Needed: the outlet that takes dirty water from a pump in a sump to the drain hose behind a household appliance. 30,000 a year.

Datum: the inner face of the sump's rear wall, distances to the rear.
- The glass-filled polypropylene wall is 3.5 mm thick. It leans 0.6° for draft and has a bore of 22.2 mm. A second skin of 2.5 mm ends at 14 mm; round the outlet it is cut away by a notch 38 mm wide, which is open below and ends 19 mm above the bore's middle.
- The pump unit is lowered from above. Its soft washer, 16 to 20 mm across at the contact, would end at −0.7 mm if free, and needs 1.3 mm of squeeze.
- A bought duckbill valve stops backflow: flange 18.4 × 1.5 mm, body 14.8 mm across, 24 mm long overall.
- A standard appliance hose of 19 mm bore goes on from behind, with a spring clip 10 mm wide.
- 1.2 m of water stands in the hose, and owners tug at it.
- The joint to the wall must stay tight for life.

Polypropylene can be welded to the polypropylene wall, which gives a lasting joint with no seal or nut. The part is round, so it is spun against the wall under its flange.

The washer needs its face at −0.7 − 1.3 = −2 mm, so the flange must be 2 mm thick once it is welded. Moulded at those 2 mm it would have nothing to melt: spinning takes about 0.5 mm, as the wall's lean alone makes 0.3 mm across the flange, and the washer would keep only 0.8 mm of squeeze. So the flange is moulded with 0.5 mm more on its back, 2.5 mm in all, and is spun down until its face stands at −2 mm. It is 31 mm across, and its front edge is bevelled to 26 mm so that the washer rides over it as the pump comes down. A recess 1.5 mm deep takes the valve's flange flush with the sealing face. It is 18 mm across, 0.4 mm less than the flange, which therefore holds itself.

Behind the flange the body is 22 mm across and fills the wall's bore. The notch in the second skin leaves 8 mm free round it, so the weld and the wall alone take a tug. A pull of 100 N across the spigot's end, 39 mm from the weld, bends the weld's ring of 31 by 22.2 mm with 1.8 N/mm²; polypropylene yields at about 30. The spigot is 20 mm, a stretch fit in the hose, with a 21.4 mm bead at its end to stop the clip.

The bore tapers from 15.8 to 14.6 mm, so one core pin draws out to the front. Two jaws form the neck behind the bead.

CAD program (build123d, mm):

```python
"""Drain connection. z runs to the rear from the sealing face. The spigot takes appliance hose of 19 bore, whose clip sits behind the bead."""

import math
from build123d import *

DRAIN_Y = 317.3
DRAIN_END = 358
DRAIN_FLANGE_T, WELD_MELT = 2, 0.5  # the flange once welded, and what spinning melts off its back
SPIGOT_D, BEAD_D, BEAD_L = 20, 21.4, 4  # for appliance hose of 19 bore


def outline(points, plane=Plane.XY):
    """A face through corners (u, v) or (u, v, radius); a list [u, v] is the middle of an arc between its neighbours."""
    edges, count = [], len(points)
    for k, corner in enumerate(points):
        if isinstance(corner, tuple):
            after = points[(k + 1) % count]
            edges.append(Edge.make_line(corner[:2], after[:2]) if isinstance(after, tuple) else Edge.make_three_point_arc(corner[:2], tuple(after), points[(k + 2) % count][:2]))
    face = Face(Wire(edges))
    for corner in points:
        if len(corner) == 3 and corner[2] > 0:
            face = face.fillet_2d(corner[2], [min(face.vertices(), key=lambda v: math.dist((v.X, v.Y), corner[:2]))])
    return plane * (face if face.normal_at().Z > 0 else -face)


def turned(points, at=(0, 0, 0)):
    """A profile of (radius, height) corners, revolved."""
    plane = Plane(at, x_dir=(0, -1, 0), z_dir=(0, 0, 1))
    return plane * Solid.revolve(outline(points, Plane.XZ), 360, Axis.Z)


end, flange, r = DRAIN_END - DRAIN_Y, DRAIN_FLANGE_T + WELD_MELT, SPIGOT_D / 2
with BuildPart() as drain:
    add(turned([(9, 0), (13, 0), (15.5, 1.2), (15.5, flange), (11.1, flange), (11, 15), (r, 17), (r, end - BEAD_L - 1), (BEAD_D / 2, end - BEAD_L), (9.2, end), (7.3, end), (7.9, 1.5), (9, 1.5)]))

result = drain.part
```
